Two lenses in an autocollimator, each 25.4 mm across, lie against a shoulder in their mounts and must be held there from the open side. Each mount has an internal thread M27 x 0.5 that runs 1 mm past the lens's edge. The lens may be curved within 21 mm of diameter; outside that it is flat.

The holder works from below, so it bears the lens's weight of about 0.1 N, and it must press evenly without straining the glass. Light must pass over the full 21 mm, with little stray reflection. It has to come out again for cleaning. With two in each instrument, 120 are needed a year.

The thread in the mount suggests a threaded ring, which presses all round and can be tightened gently. Cement would make cleaning hard.

The bore is 22 mm, clear of both the light and the curved part of the glass. After its 0.3 mm chamfer the ring bears on the flat rim from 22.6 mm outward, a land 1.4 mm wide. It is 3 mm thick, so nearly five full turns of the 0.5 mm thread, between its chamfers, keep it square to the lens.

Two slots, 2 mm wide and 1 deep, lie opposite each other in the outer face and take a spanner. They leave 2 mm of the ring whole behind them.

It is turned and threaded on 6061 bar, so that bore, face and thread run true to each other, then slotted. Black anodising keeps reflections down.

CAD program (FreeCAD, mm):

```python
"""Retaining ring."""

import FreeCAD as App
import Part
from FreeCAD import Vector

LEAD_IN = 0.3
RING_THREAD = 27
RING_T = 3

ring = Part.makeCylinder(RING_THREAD / 2, RING_T).cut(Part.makeCylinder(22 / 2, RING_T))
ring = ring.makeChamfer(LEAD_IN, [e for e in ring.Edges if isinstance(e.Curve, Part.Circle)])

# spanner slots
slots = Part.makeBox(RING_THREAD + 2, 2, 1, Vector(-(RING_THREAD + 2) / 2, -1, 0))

result = ring.cut(slots)
Part.show(result)
```
